Dishes stand in a shallow folded-metal tray that shakes at up to 800 rpm. The tray's corners are open, so it needs a lining. Datum: the tray's inner floor.

- Tray inside: floor 246.3 × 224.7 mm, 16.8 mm deep. The long-axis ends rise at 70° to the floor, the other two walls at 58°. The folds have an inside radius of 1.2 mm.
- Glass dishes up to 200 mm across must not slide at 500 rpm on a 4 mm orbit, which takes a friction coefficient of 0.56.
- With a 200 mm dish in place it must hold 300 ml of spilled liquid.
- The flat floor left for ware is at least 200 × 200 mm.
- Load 25 N.
- It lifts out by hand for washing, and meets water, alcohol and detergent.
- One a machine, 3,000 a year.

Spills and open corners rule out a flat sheet, so the lining is a tub in one piece, compression moulded in nitrile rubber. Rubber is also what gives the glass its grip; the coefficient of 0.56 still has to be tested with wet dishes.

The wall is 1.5 mm throughout, which cures evenly and costs little floor. The flat area left is about 240 × 219 mm. The sides follow the tray's slopes up to its rim, so the tub is 15.3 mm deep inside. It holds about 0.87 litre, less 0.47 litre for the dish, which leaves 0.40.

Outside it is drawn 1.3 mm smaller than the tray on each side, so that it drops in and lifts out. A rubber moulding of this length can come out 0.8%, or 2 mm, too long, and the folded tray 0.5 mm too short, which together take up 1.25 mm a side. With a gap of 0.2 mm, over 1 mm too little, such a mat would jam on the slopes with its floor off the tray's. The flat floor and the room for spills remain enough. But with 1.3 mm the tray's walls don't keep the mat from shifting under the dish: at 500 rpm its underside needs the coefficient of 0.56 as well, and this too still has to be tested, with the tray wet. Its lower edge is rounded to 2.5 mm, more than the tray's folds, and with this gap the floor therefore lies flat. The sloping sides also let it leave the mould.

The model, in CadQuery:

```python
"""Mat."""

from math import radians, tan
import cadquery as cq

TRAY_H = 18
TRAY_T = 1.2
TRAY_FLOOR, TRAY_FLARE = (248, 226), (70, 58)  # along x and y: the tray's underside between sharp corners, and its walls' angles to the floor
MAT_T = 1.5
MAT_GAP = 1.3  # to the tray, on each side: the mat can come out 2 mm too long and the tray 0.5 mm too short


def lean(height, angle):
    return height * tan(radians(angle))


def mat_form(inset):
    sections = []
    for z, r in ((inset, 4), (TRAY_H - TRAY_T, 9)):
        width, depth = [
            size - 2 * lean(TRAY_T + inset, flare / 2) + 2 * lean(z - inset, 90 - flare) - 2 * MAT_GAP
            for size, flare in zip(TRAY_FLOOR, TRAY_FLARE)
        ]
        section = cq.Sketch().rect(width, depth).vertices().fillet(r - inset)
        sections.append(section.moved(cq.Location((0, 0, z))))
    return (
        cq.Workplane("XY")
        .placeSketch(*sections)
        .loft(ruled=True)
        .edges("<Z")
        .fillet(2.5 - inset)
    )


mat = mat_form(0).cut(mat_form(MAT_T))

result = mat
```
